A robot presses a car's accelerator with a roller that stands beside and below the arm's head. This piece holds the roller.

Datum: the head's front pivot; distances are forward and down.

- The head's flat side has two 5.5 mm holes, 31 mm forward, one 2 mm up and one 19 mm down.
- The roller's axle is 56 mm forward and 66 mm down. It needs an M6 thread, and the roller runs on the side away from the head.
- At rest, a lever 17 mm wide runs beside the piece from the pivot, downward and 25° forward.
- Below it is a carrier, whose front is 42 mm forward and whose top is 58 mm down. Its wall begins 8.2 mm out from the head's side.
- Load: 160 N rearward at the roller, whose middle is 10 mm outside this piece.
- 30 a year.

The finger runs down past both holes and then bends forward to the roller's axle, along the front of the lever. It clears the resting lever by about 4 mm.

A flat plate 8 mm thick fits inside the carrier's wall with 0.2 mm to spare. Both head screws thread into it, as does the roller's axle, so no nuts stand out where the roller turns.

The narrowest place is the bend, about 13 mm wide. There 160 N acts 30 mm away, and 4.8 N m gives 21 MPa. The roller's offset adds a twist of 160 x 14 = 2.2 N m, about 12 MPa in shear. Milled 7075-T6 carries both easily and adds little mass to the end of a fast arm.

CAD program (build123d, mm):

```python
"""Accelerator finger. Carries the roller on its outer face, beyond the arm.

From the head's front pivot, x runs rearward and y up. z = 0 is the head's middle; the outer face lies at z = -22.
"""

import math
from build123d import *

LINK_T = 8
HEAD_HALF = 14
NOSE_SCREWS = [(-31, 2), (-31, -19)]
ROLLER_AT = (-56, -66)
PZ = (0, 0, 1)
FRONT = Plane.XZ  # sketches in (x, z), extruded toward -y
CUT = Mode.SUBTRACT


def polar(length, angle, start=(0, 0)):
    return (start[0] + length * math.cos(math.radians(angle)), start[1] + length * math.sin(math.radians(angle)))


def heading(a, b):
    return math.degrees(math.atan2(b[1] - a[1], b[0] - a[0]))


def face_of(arcs):
    """The face inside a ring of arcs (start, middle, end), each joined to the next by a straight."""
    edges = []
    for (start, middle, end), following in zip(arcs, arcs[1:] + arcs[:1]):
        if math.dist(start, end) > 1e-6:
            edges.append(Edge.make_three_point_arc(start, middle, end))
        if math.dist(end, following[0]) > 1e-6:
            edges.append(Edge.make_line(end, following[0]))
    face = Face(Wire(edges))
    return face if face.normal_at().Z > 0 else -face


def outline(*corners):
    """A polygon through (x, y, radius); the radius rounds that corner, and may be left off."""
    arcs = []
    for before, corner, after in zip(corners[-1:] + corners[:-1], corners, corners[1:] + corners[:1]):
        at, radius = corner[:2], sum(corner[2:])
        back, on = heading(at, before), heading(at, after)
        half = ((on - back + 180) % 360 - 180) / 2
        reach, bulge = radius / math.tan(math.radians(abs(half))), radius / math.sin(math.radians(abs(half))) - radius
        arcs.append((polar(reach, back, at), polar(bulge, back + half, at), polar(reach, on, at)))
    return face_of(arcs)


def turning(*points):
    """The half section (radius, z) of a round piece, to be revolved about Z."""
    return FRONT * outline(*points)


def level(points, z):
    return [(x, y, z) for x, y in points]


def cutter(points, way, *section):
    """Takes a round tool of this half section (radius, depth) out of the part at each point; way points out of the face."""
    tool = Solid.revolve(turning((0, 0), *((r, -depth) for r, depth in section), *([(0, -section[-1][1])] if section[-1][0] else [])), 360, Axis.Z)
    add([Plane(point, z_dir=way).location * tool for point in points], mode=CUT)


def drill(points, way, d, depth):
    cutter(points, way, (d / 2, 0), (d / 2, depth))


def tap_through(points, way, d, depth):
    drill(points, way, d, depth)


y, z = ROLLER_AT
with BuildPart() as part:
    extrude(Plane.XY.offset(-HEAD_HALF) * outline((-25, 9, 4), (-46, 9, 3), (-46, -34, 30), (y - 11, z - 4, 7), (y + 5, z - 10, 7), (-35, -40, 30), (-25, -24, 8)), -LINK_T)
    tap_through(level(NOSE_SCREWS, -HEAD_HALF), PZ, 5, LINK_T)
    tap_through([(*ROLLER_AT, -HEAD_HALF)], PZ, 6, LINK_T)

result = part.part
```
